We need the rail of a small belt-driven stage, 400 a year. Measure from the middle of its underside at the idler end: x along, z up. The end blocks stand 255 mm apart. Each takes four M4 screws, at y ±10.8, z 8 and y ±15.5, z 19, reaching 11.5 mm into the rail, and two 2 mm dowels at y ±9, z 2.3, 5 mm deep.

Two hardened races, 4.75 mm thick, lie at z 25.8 from y ±18 to ±29.1, with 0.5 mm notches in both faces at y ±24.5. Wheels press on each with up to 740 N.

A 12 mm wide belt returns through the rail between z 5.8 and 9.6. Belt clamps pass above, from y -14 to 6.5 down to z 25, with a keel between y -10.7 and -6 down to z 22.5. The carriage clears z 31, and its wheels y ±27.

Side brackets use M5 slot nuts, 10 x 10 x 4 mm with a 6 mm neck, at z 9.5. They must go in with the blocks fitted. Dusty indoor air.

One constant section carries races, belt and brackets, so the rail is extruded in 6063-T6. About 100 m a year justify a die. The guiding faces are then milled, the ends drilled in a jig and the rail anodised.

The races lie in side grooves, whose lips are rolled into the notches; no screw stands in the wheels' way. The returning belt has a passage of 14.6 x 7 mm. This opens upwards through a 9.6 mm slit, so the section has no closed hollow and the die needs no core. The slit is also too narrow for the 12 mm belt to rise through.

Each side has a T-slot with a 6.2 mm mouth and a chamber of 10.6 x 4.2 mm for the nuts. At the drive end its lips are milled away over 12.8 mm, 11 mm high, and a nut drops in from the side. The M4 threads are 12.6 mm deep for screws that reach 11.5 mm.

CAD program (build123d, mm):

```python
"""Tall rail."""

from build123d import *

RAIL_L = 255
LIFT = 16  # the guide lies this much higher than WING_Z, RAIL_H, SHOULDER_Z and RACE_Z say
PITCH = {3: 0.5, 4: 0.7, 5: 0.8, 6: 1.0}
TAP_DRILL = {3: 2.5, 4: 3.3, 5: 4.2, 6: 5.0}
DRILL_POINT = 0.3  # height of a drill's point over its diameter
DOWEL_D, DOWEL_L, DOWEL_OUT = 2, 8, 3  # m6 in H7, captive between two blind holes
DOWELS = [(-9, 2.3), (9, 2.3)]
BASE_W, WING_W, CHANNEL_W = 40, 52, 30.8
WING_Z, RAIL_H, FLOOR_T, SHOULDER_Z = 5.4, 14, 4.5, 8.6
TALL_TROUGH_W, TALL_LEDGE_W, LEDGE_Z, SLIT_W = 23.4, 20, 13.5, 9.6
RETURN_W, RETURN_H = 14.6, 7  # passage of the tall belt's lower run
SLOT_Z, SLOT_MOUTH, SLOT_LIP, SLOT_H, SLOT_DEPTH = 9.5, 6.2, 1.5, 10.6, 5.7  # slot 6 of the 20 series, for its M5 T-nuts: neck 6, body up to 10 x 10 x 4
ENTRY_L, ENTRY_H, ENTRY_DEPTH, ENTRY_R = 10, 11, 2.2, 6  # the slots' lips are milled away at the drive end, where the nuts drop in
RAIL_R = 0.5
TALL_RAIL_SCREWS = [(-10.8, 8), (10.8, 8), (-15.5, 19), (15.5, 19)]
RAIL_THREAD = 12.6
RACE_T = 4.75
RACE_FOOT = 18
RACE_Z = 9.8
SWAGE_Y, SWAGE_DEPTH, SWAGE_STOCK = 24.5, 0.5, 0.13  # the rail's lips are rolled into a notch on either side of a race
DOWN = (Align.CENTER, Align.CENTER, Align.MAX)


def bore(d, depth, lead_in=0):
    Cylinder(d / 2, depth, align=DOWN, mode=Mode.SUBTRACT)
    if lead_in:
        Cone(d / 2, d / 2 + lead_in, lead_in, align=DOWN, mode=Mode.SUBTRACT)


def drilled(d, depth):
    bore(d, depth)
    with Locations((0, 0, -depth)):
        Cone(0, d / 2, DRILL_POINT * d, align=DOWN, mode=Mode.SUBTRACT)


def drill_depth(size, thread):
    return thread + 1.6 * PITCH[size]


def tapped(size, thread):
    bore(size, thread)
    drilled(TAP_DRILL[size], drill_depth(size, thread))


def facing(way, points):
    """Locations whose z points along the way."""
    return Locations(*[Plane(p, z_dir=way).location for p in points])


def end_points(x, places):
    return [(x, y, z) for y, z in places]


def mirrored(half):
    """A closed outline from its half at positive first coordinates."""
    return half + [(-p[0], *p[1:]) for p in reversed(half)]


def outline(corners, plane=Plane.XY):
    """A sketch through corners (u, v) or (u, v, radius)."""
    with BuildSketch(plane) as sketch:
        area = sum(a[0] * b[1] - a[1] * b[0] for a, b in zip(corners, corners[1:] + corners[:1]))
        Polygon(*[c[:2] for c in corners[::1 if area > 0 else -1]], align=None)
        for u, v, radius in (c for c in corners if len(c) > 2):
            fillet(sketch.vertices().sort_by_distance((u, v, 0))[0], radius)
    return sketch.sketch


def wing(lift, swaged, stock):
    """Half outline of the guide, from under its wing to the channel's shoulder. stock: what the extrusion leaves for milling."""
    out, top, z, half = WING_W / 2 + stock + (0 if swaged else SWAGE_STOCK), RAIL_H + lift + stock, RACE_Z + lift, RACE_T / 2 - stock
    ridge = [(SWAGE_Y + SWAGE_DEPTH, half), (SWAGE_Y, half - SWAGE_DEPTH), (SWAGE_Y - SWAGE_DEPTH, half)] if swaged else []
    lip = [(out, half), *ridge, (RACE_FOOT + stock, half)]
    groove = [(y, z - h) for y, h in lip] + [(y, z + h) for y, h in reversed(lip)]
    return [(BASE_W / 2, WING_Z + lift, RAIL_R), (out, WING_Z + lift), *groove, (out, top), (CHANNEL_W / 2, top), (CHANNEL_W / 2, SHOULDER_Z + lift)]


def tall_section(swaged=True, stock=0):
    side, lip, back = BASE_W / 2, BASE_W / 2 - SLOT_LIP, BASE_W / 2 - SLOT_DEPTH
    t_slot = [(side, SLOT_Z - SLOT_MOUTH / 2), (lip, SLOT_Z - SLOT_MOUTH / 2), (lip, SLOT_Z - SLOT_H / 2, RAIL_R), (back, SLOT_Z - SLOT_H / 2, RAIL_R),
              (back, SLOT_Z + SLOT_H / 2, RAIL_R), (lip, SLOT_Z + SLOT_H / 2, RAIL_R), (lip, SLOT_Z + SLOT_MOUTH / 2), (side, SLOT_Z + SLOT_MOUTH / 2)]
    trough = [(TALL_TROUGH_W / 2, SHOULDER_Z + LIFT - (CHANNEL_W - TALL_TROUGH_W) / 2), (TALL_TROUGH_W / 2, LEDGE_Z + (TALL_TROUGH_W - TALL_LEDGE_W) / 2),
              (TALL_LEDGE_W / 2, LEDGE_Z), (SLIT_W / 2, LEDGE_Z, RAIL_R), (SLIT_W / 2, FLOOR_T + RETURN_H, RAIL_R),
              (RETURN_W / 2, FLOOR_T + RETURN_H, RAIL_R), (RETURN_W / 2, FLOOR_T, RAIL_R)]
    return mirrored([(side, -stock), *t_slot, *wing(LIFT, swaged, stock), *trough])


RAIL_DOWEL_DEPTH = DOWEL_L - DOWEL_OUT + 0.8


def rail_end_holes(screws):
    for x, way in ((0, (-1, 0, 0)), (RAIL_L, (1, 0, 0))):
        with facing(way, end_points(x, screws)):
            tapped(4, RAIL_THREAD)
        with facing(way, end_points(x, DOWELS)):
            drilled(DOWEL_D, RAIL_DOWEL_DEPTH)


ENTRY_Y = BASE_W / 2 - ENTRY_DEPTH + ENTRY_R
swaged = True

with BuildPart() as rail:
    extrude(outline(tall_section(swaged), Plane.YZ), RAIL_L)
    # T-nuts go into the finished stage here, from the side
    with BuildSketch(Plane.XY.offset(SLOT_Z)):
        with Locations((RAIL_L, -ENTRY_Y), (RAIL_L, ENTRY_Y)):
            SlotCenterToCenter(2 * ENTRY_L, 2 * ENTRY_R)
    extrude(amount=ENTRY_H / 2, both=True, mode=Mode.SUBTRACT)
    rail_end_holes(TALL_RAIL_SCREWS)

result = rail.part
```
